In a robot's wrist drives a magnetic ring shows the output's angle. This part carries the ring on the drive's central tube.

Heights count from the end face of the tube's ball bearing.
- Tube: 9.98 mm outside diameter, ending 7 mm up; turns at up to 30 rpm.
- Bearing: 10 mm bore, 15 mm outside. Only its inner ring, 11.6 mm across, turns with the tube.
- Magnetic ring: 15 mm bore, 29 mm outside, 1.5 mm thick. Its upper face must lie 3 mm up, true to a sensor 0.5 mm above it.
- Round it spins a part at 3,000 rpm: its face is level with the bearing's, and a lip of 27.5 mm inner diameter rises 1 mm.
- Fixed circuit boards begin 8 mm from the axis, from 4.4 mm up.
- The joint must come apart for service, with the ring undamaged.
- 3,000 a year.

The sensor's 0.5 mm gap depends on one height, so the hub takes it straight from the bearing. A narrow boss, 11.5 mm across and 0.4 mm high, stands on the inner ring only. It lifts the rest clear of the spinning part.

Above it a 1.1 mm disc ends in a shoulder 1.5 mm up. The magnetic ring is bonded there and reaches exactly 3 mm. The disc is 26.5 mm across: it supports most of the ring and leaves 0.5 mm to the spinning lip.

A neck of 14.95 mm centres the ring and runs up past the circuit boards with 0.5 mm of air. Its bore of 10.01 mm slides on the tube. One M2 set screw, 4.5 mm up and above the ring, holds the hub; loosened, it lets hub and ring come off together.

Turned in one clamping, bore, neck and shoulder run true. 7075-T6 is non-magnetic and strong enough for an M2 thread in a 2.5 mm wall.

The part in CadQuery (millimetres):

```python
"""Small output hub. Heights count from the end of the drive's brake; the ball bearing's end face lies at z = 8."""

import cadquery as cq

BOARD_T = 1.6
BOND = 0.05
TIGHT = 0.01
HUB_FACE, RING_SEAT, READ_AT = 8, 9.5, 14  # the encoders' heights over the brake, and the drive board's
READER_H, READ_GAP = 0.9, 0.5  # an encoder chip on the encoder board, and the air between it and its ring
RING_FACE = READ_AT - BOARD_T - READER_H - READ_GAP
SMALL = dict(tube_bearing=(10, 15, 4), rings=(15, 29, 30, 43))


def output_hub_profile(s):
    """It stops on the inner ring of the tube's bearing, which sets the height of the magnetic ring."""
    bore, neck, disc, top = s["tube_bearing"][0] + TIGHT, s["rings"][0] - BOND, s["rings"][1] - 2.5, READ_AT + 0.5
    outside = [(bore + 1.5, HUB_FACE), (bore + 1.5, HUB_FACE + 0.4), (disc, HUB_FACE + 0.4), (disc, RING_SEAT), (neck, RING_SEAT), (neck, top - 0.3), (neck - 0.6, top)]
    return outside, [(bore + 0.4, HUB_FACE), (bore, HUB_FACE + 0.3), (bore, top)]


outside, inside = output_hub_profile(SMALL)
profile = [(d / 2, z) for d, z in outside + inside[::-1]]

hole = (
    cq.Workplane("YZ", origin=(SMALL["rings"][0] / 2, 0, RING_FACE + 1.5))
    .circle(2 / 2)
    .extrude(-(2.5 + 0.5))
)

hub = (
    cq.Workplane("XZ")
    .polyline(profile)
    .close()
    .revolve(360, (0, 0), (0, 1))
    .cut(hole)
)

result = hub
```
